We need a cover for the ejector of a toy car. It guides the plunger, holds down the sliding latch and bumper stems, and passes the seat's load on. Datum: plunger axis, heights from the floor, y aft, in mm.

- Plunger: cup 11.4 across and 10 high, foot moving from z 21.5 down to 8.5; two lugs, 3 wide, reach x ±10.
- Chassis pedestal under it: 14.4 across, top at z 8.5.
- Gear cover: deck at z 23, open over x ±10.4, y ±7.6; a spring ramp stands ahead of y −31.
- Latch and stems: tops at z 26.05. Latch fingers run at x ±7.5 to ±10, beside the plunger.
- Seat: rests at x ±13, y 0, z 30.2, on 2.2 mm screws into chassis posts below the deck; underside over the plunger at z 31.5.
- Chassis bosses for 2.2 mm screws: (21.5, −14.7) and (−21.5, 14.7).

The seat is pushed with 110 N. Yearly need: 200,000.

Three jobs meet here, and one ABS moulding does them all: a plate, a tube and two columns.

The plate is 1.4 mm thick with its underside at z = 26.3, which leaves the latch and stems 0.25 mm to slide. The tube goes down through the deck's opening and stands on the pedestal. At 14.5 mm outside it passes inside the latch's fingers. Its bore narrows from 12.0 mm at the foot to about 11.6 mm at the top, so the core draws out downward and the cup is guided best near the top. A slot of 3.7 mm, also tapered, lets the lugs through; the plate joins the tube's two halves.

The thin plate is spared the seat's load. The columns at x = ±13 carry it straight to the deck over the chassis posts: 55 N on 11.4 mm² is 4.8 MPa. The two fixing screws' heads sink into wells, on bosses that stand on the deck.

The part in CadQuery (millimetres):

```python
"""Latch cover. The plunger's axis stands at x = 0, y = 13 (AXLE_Y); z is the height from the floor."""

import cadquery as cq

RIB = 1.2
CLEAR_D = 2.4
BOSS_D = 4.6
WELL_D = 4.8
SEAT_Z = 33
SEAT_T = 1.5
SEAT_SCREW_X = 13
SEAT_POCKET_DEEP = 1.6
AXLE_Y = 13
WHEEL_D = 28
AXLE_Z = WHEEL_D / 2
MOTOR_FLATS = 15
COVER_Z = AXLE_Z + MOTOR_FLATS / 2
COVER_T = 1.5
LID = [(11.5, -17.7), (11.5, -13.5), (27, -13.5), (27, 23), (-7, 23), (-17, 31.5), (-27, 31.5), (-27, -13.5), (-11.5, -13.5), (-11.5, -17.7)]
SHARED_SCREW = (21.5, -1.7)
STROKE = 12
OVERTRAVEL = 1
CUP_D = 11.4
CUP_H = 10
LUG_X = 10
LUG_W = 3
CUP_TOP = SEAT_Z - SEAT_T
PEDESTAL_Z = CUP_TOP - CUP_H - STROKE - OVERTRAVEL
SLIDE_Z, SLIDE_T = COVER_Z + COVER_T + 0.05, 3
LID_Z, LID_T, TUBE_D = SLIDE_Z + SLIDE_T + 0.25, 1.4, 14.4


def bosses(points, d, root, tip, draft=0.6):
    """Bosses or cored holes, d across at the root, that narrow to the tip."""
    return (
        cq.Workplane("XY", origin=(0, 0, root))
        .pushPoints(points)
        .circle(d / 2)
        .extrude(tip - root, taper=draft)
    )


def wells(points, mouth, seat, top):
    """Counterbores for the screws' heads, and the holes for their shanks."""
    return bosses(points, WELL_D, mouth, seat).union(bosses(points, CLEAR_D, seat, top, 0))


top, axle = LID_Z + LID_T, [(0, AXLE_Y)]
screws = [SHARED_SCREW, (-SHARED_SCREW[0], 2 * AXLE_Y - SHARED_SCREW[1])]
seat_screws = [(SEAT_SCREW_X, AXLE_Y), (-SEAT_SCREW_X, AXLE_Y)]
seat, foot = SEAT_Z - SEAT_POCKET_DEEP - RIB, PEDESTAL_Z

lug_slot = (
    cq.Workplane("XY", origin=(0, AXLE_Y, foot - 0.1))
    .rect(2 * (LUG_X + 0.45), LUG_W + 0.7)
    .extrude(CUP_TOP - foot + 0.1, taper=0.52)
)

lid = (
    cq.Workplane("XY", origin=(0, 0, LID_Z))
    .polyline(LID)
    .close()
    .extrude(LID_T)
    .edges("|Z")
    .fillet(1.5)
    .union(bosses(screws, WELL_D + 2.2, LID_Z, COVER_Z + COVER_T))
    .cut(wells(screws, top + 0.1, COVER_Z + COVER_T + 1.3, COVER_Z))
    .union(bosses(axle, TUBE_D + 0.1, LID_Z, foot))
    .union(bosses(axle, TUBE_D - 0.2, top, CUP_TOP - 0.3))
    .cut(bosses(axle, CUP_D + 0.6, foot, CUP_TOP, 0.52))
    .cut(bosses(axle, CUP_D + 1, CUP_TOP - 0.3, CUP_TOP - 0.9, 40))
    .union(bosses(seat_screws, BOSS_D + 0.2, top, seat))
    .union(bosses(seat_screws, BOSS_D, LID_Z, COVER_Z + COVER_T))
    .cut(bosses(seat_screws, CLEAR_D + 0.2, seat, COVER_Z + COVER_T))
    .cut(lug_slot)
)

result = lid
```
